60 a year are needed, six for each arm. In the arm's feed head, rollers guide the boom between two plastic cheeks. Five of these axles carry a roller each, and the sixth only backs a plastic guide. All six must also hold the cheeks together at the right distance.
- Cheeks: inner faces 51 mm apart, 7 mm thick. A seat may go 2.5 mm deep into each, and their outer faces must stay flush.
- Roller: runs on two ball bearings of 5 mm bore, 3 mm wide, whose outer faces lie 25 mm from the middle.
- Load: up to 230 N on one roller, shared by both bearings. The axle stands still.
- The head is opened for service from either side.

If the axle is also the distance piece, the head needs no separate spacers. It is 56 mm long: 51 between the cheeks and 2.5 in each. The cheeks seat on its end faces and are drawn on by a countersunk M3 screw at each end, so both ends are tapped 7.5 mm deep.

These seats are the weak spot. The cheeks are acetal with 3.4 mm screw holes, and an end face is 4.4 mm across inside its chamfer, so it bears on only 6 mm². At the usual 1 N m an M3 screw pulls with about 1.7 kN. That is 275 MPa, where acetal yields at about 65, and the axle would sink in and lose the distance. The screws must therefore be tightened to 0.1 N m only, which gives 170 N and 28 MPa, and medium threadlocker keeps them from working loose.

The bearings ask for 5 mm, and I grind the bar to 4.99 for them. They sit close to the cheeks, which keeps bending small. 115 N acts about 3.25 mm from the middle of the seat, which is 0.37 N m. The thread makes the axle hollow there, 5 mm outside and 3 inside, and the stress is 35 MPa. 303 stainless bears that easily and taps cleanly.

Facing, tapping and a 0.3 mm chamfer at both ends are all the turning there is.

The model, in FreeCAD:

```python
"""Roller axle."""

import FreeCAD as App
import Part
from FreeCAD import Vector

PITCH = {2: 0.4, 2.5: 0.45, 3: 0.5, 4: 0.7, 5: 0.8, 6: 1, 16: 1.5, 20: 1.5}
CHEEK_IN = 25.5
ROLLER_BEARING = (5, 9, 3)
LET_IN = 2.5
UP = Vector(0, 0, 1)
DOWN = Vector(0, 0, -1)


def turned(profile):
    """Revolves a half section (diameter, z) about z."""
    points = [Vector(d / 2, 0, z) for d, z in profile]
    face = Part.Face(Part.makePolygon(points + points[:1]))
    return face.revolve(Vector(0, 0, 0), Vector(0, 0, 1), 360)


def tapped_hole(place, way, d, depth):
    """A blind thread has three pitches of core hole under it."""
    core = Part.makeCylinder((d - PITCH[d]) / 2, depth + 3 * PITCH[d], place, way)
    return Part.makeCylinder(d / 2, depth, place, way).fuse(core)


def stepped(bore, *steps, lead=0.3):
    """The half section of a shaft or bush: steps are (diameter, from z, to z); both ends are chamfered."""
    points = [p for d, z0, z1 in steps for p in ((d, z0), (d, z1))]
    (d0, z0), (d1, z1) = points[0], points[-1]
    return [(bore, z0), (d0 - 2 * lead, z0), (d0, z0 + lead), *points[1:-1], (d1, z1 - lead), (d1 - 2 * lead, z1), (bore, z1)]


ROLLER_AXLE = stepped(0, (ROLLER_BEARING[0] - 0.01, -CHEEK_IN - LET_IN, CHEEK_IN + LET_IN), lead=0.3)
profile = ROLLER_AXLE
thread = 3

tie = turned(profile)
tie = tie.cut(tapped_hole(Vector(0, 0, profile[0][1]), UP, thread, 2.5 * thread))
tie = tie.cut(tapped_hole(Vector(0, 0, profile[-1][1]), DOWN, thread, 2.5 * thread))

result = tie.removeSplitter()
Part.show(result)
```
